Each arm of our spraying drone folds sideways by hand. This part is the fixed half of that hinge, on the end of the inner arm tube. Datum: the arm's axis and the plane where the two halves butt.

- Tube: carbon, 30 mm outside, coming from inboard.
- Pin: upright spring pin, 4 x 20 mm, in the butting plane, 12.5 mm beside the axis. The moving half's lug on it is 7.9 mm thick. The fold must stop at 130 degrees.
- Lock nut: 38 x 2 stub trapezoidal thread, from 2 to 11 mm inboard of the plane.
- A nylon lug ring, 34 mm bore and 7 mm wide, clamps on 16.5 mm inboard.
- Leads run through, and their 8.2 x 15.5 mm plug must pass at assembly.

Full thrust is 74 N, 243 mm outboard. Expect mist, grit and rough customers. 1,200 a year.

Thread, tube socket and bore share one axis, so the fork starts on the lathe, in 6061-T6. Milling then adds the knuckle.

The tube goes 27 mm into a 30.1 mm socket, which leaves room for adhesive. A 3.3 mm hole takes a rivet as a second hold. Outside, the socket is 34 mm, as the lug ring needs. Beside the thread, where the tube ends and the socket carries the load, the moment is 74 N x 255 mm = 18.9 N m, and on 1,490 mm³ that is 13 MPa.

The 18 mm bore passes the plug, whose diagonal is 17.5 mm. Its mouth is countersunk to 20 mm, centred 1 mm off the axis, away from the pin, so that the leads run over a slope and not an edge. On the pin's side the slope runs out to nothing (10 - 1 = 9 mm, the bore's radius); there the folding arm draws the leads over the round knuckle, of 4.5 mm radius.

An 8 mm slot takes the lug with 0.1 mm of play, between two ears of 6 mm that end flush with the pin. Beside the knuckle a sloping face meets its partner on the moving half at 130 degrees, so the stop is solid metal and not the leads.

CAD program (build123d, mm):

```python
"""Hinge fork."""

from math import cos, hypot, radians, sin, tan
from build123d import *

BOTH = (1, -1)
RIVET_HOLE = 3.3
PIN_Y, FOLD = 12.5, 130
TUBE_D = 30
SOCKET_D = 34
COLLAR_D = 36
HINGE_BORE, MOUTH_D, MOUTH_Y = 18, 20, -1  # the bore passes an XT60 plug; its countersink stops short of the knuckle
FORK_L, FORK_SEAT, FORK_RIVET_X = 37, 27, -30
THREAD_D = 38
THREAD_PITCH = 2
THREAD_X = (-11, -2)
THREAD_ROOTS, THREAD_TIP, THREAD_PHASE = (36.2, 38.2), 0.8, (0.95, 0)  # its grooves in fork and sleeve, with 0.14 of end play
PIN_D = 4
PIN_L = 20
KNUCKLE_R = 4.5
KNUCKLE_CLEAR = 6.5
KNUCKLE_FILLET = 2.2
LUG_T = 8
FIT = 0.05
NECK_PITCH = 6
RIDGE_FLANK = 15


def turned(points, axis=Axis.Z):
    """A body of revolution from (radius, place along the axis) points."""
    with BuildPart() as body:
        with BuildSketch(Plane.XZ):
            Polygon(*(points if axis == Axis.Z else [(s, r) for r, s in points]), align=None)
        revolve(axis=axis)
    return body.part


def bar(a, b, d):
    """A round bar from a to b."""
    way = Vector(b) - Vector(a)
    return Solid.make_cylinder(d / 2, way.length, Plane(origin=a, z_dir=way))


def block(xs, ys, zs):
    return Solid.make_box(*(abs(b - a) for a, b in (xs, ys, zs)), Plane((min(xs), min(ys), min(zs))))


def thread_form(root, crest, crest_w, start, turns, pitch=NECK_PITCH):
    """Turns of a trapezoidal ridge or groove about z, from the radius root to its narrow end at crest."""
    half = crest_w / 2 + abs(crest - root) * tan(radians(RIDGE_FLANK))
    with BuildPart() as thread:
        with BuildSketch(Plane.XZ):
            Polygon(*[(root, start - half), (crest, start - crest_w / 2), (crest, start + crest_w / 2), (root, start + half)][::1 if crest > root else -1],
                    align=None)
        sweep(path=Helix(pitch, turns * pitch, crest, center=(0, 0, start), mode=Mode.PRIVATE), is_frenet=True)
    return thread.part


KNUCKLE_END, TUBE_SEAT_R = KNUCKLE_R + 0.5, TUBE_D / 2 + FIT
FORK_OUTSIDE = [(SOCKET_D / 2 - 0.5, -FORK_L), (SOCKET_D / 2, 0.5 - FORK_L), (SOCKET_D / 2, THREAD_X[0] - 1),
                (COLLAR_D / 2, THREAD_X[0] - 1), (THREAD_D / 2, THREAD_X[0]), (THREAD_D / 2, THREAD_X[1]),
                (COLLAR_D / 2, THREAD_X[1] + 1.8), (COLLAR_D / 2, KNUCKLE_END)]
FORK_INSIDE = [(TUBE_SEAT_R + 0.5, -FORK_L), (TUBE_SEAT_R, 0.5 - FORK_L), (TUBE_SEAT_R, FORK_SEAT - FORK_L), (HINGE_BORE / 2 + 1, FORK_SEAT - FORK_L),
               (HINGE_BORE / 2, FORK_SEAT - FORK_L + 1), (HINGE_BORE / 2, KNUCKLE_END)]


def knuckle_outline(way, reach=90):
    """A hinge half seen along the pin: butting face, knuckle, and the face that stops the fold. way is 1 for the tongue, -1 for the fork."""
    stop = Vector(way * sin(radians(FOLD / 2)), cos(radians(FOLD / 2))) * 20
    with BuildSketch() as outline:
        with Locations((0, PIN_Y)):
            Polygon(*[(0, 0), (0, -PIN_Y - 22), (way * reach, -PIN_Y - 22), (way * reach, stop.Y), (stop.X, stop.Y)][::way], align=None)
            Circle(KNUCKLE_R)
        fillet([v for v in outline.vertices() if abs(hypot(v.X, v.Y - PIN_Y) - KNUCKLE_R) < 0.01 and way * v.X > -0.01], KNUCKLE_FILLET)
    return outline.sketch


FORK_SLOT = Pos(0, PIN_Y) * Rot(0, 0, 90 - FOLD / 2)  # x looks out of the slot between the fork's ears


def hinge_mouth(way):
    """The countersink that the leads run over; way as for the knuckle."""
    return Pos(0, MOUTH_Y) * turned([(0, way * MOUTH_D / 2), (MOUTH_D / 2, 0), (MOUTH_D / 2, -way * KNUCKLE_END), (0, -way * KNUCKLE_END)], Axis.X)


SLEEVE_SEAT = Pos(THREAD_X[0], 0) * Rot(0, 90, 0)

with BuildPart() as fork:
    add(turned([*FORK_OUTSIDE, *reversed(FORK_INSIDE)], Axis.X))
    for n in range(-2, 6):
        add(SLEEVE_SEAT * thread_form(THREAD_D / 2 + 0.3, THREAD_ROOTS[0] / 2, THREAD_TIP, THREAD_PHASE[0] + n * THREAD_PITCH, 1, THREAD_PITCH),
            mode=Mode.SUBTRACT)
    extrude(knuckle_outline(-1), amount=COLLAR_D, both=True, mode=Mode.INTERSECT)
    add(FORK_SLOT * block((-KNUCKLE_CLEAR, 20), (-30, 30), (-LUG_T / 2, LUG_T / 2)), mode=Mode.SUBTRACT)
    add([bar((0, PIN_Y, side * PIN_L / 2), (0, PIN_Y, side * COLLAR_D), 2 * KNUCKLE_CLEAR) for side in BOTH], mode=Mode.SUBTRACT)
    add([bar((0, PIN_Y, -PIN_L), (0, PIN_Y, PIN_L), PIN_D), bar((FORK_RIVET_X, 0, 0), (FORK_RIVET_X, 0, SOCKET_D), RIVET_HOLE), hinge_mouth(-1)],
        mode=Mode.SUBTRACT)

result = fork.part
```
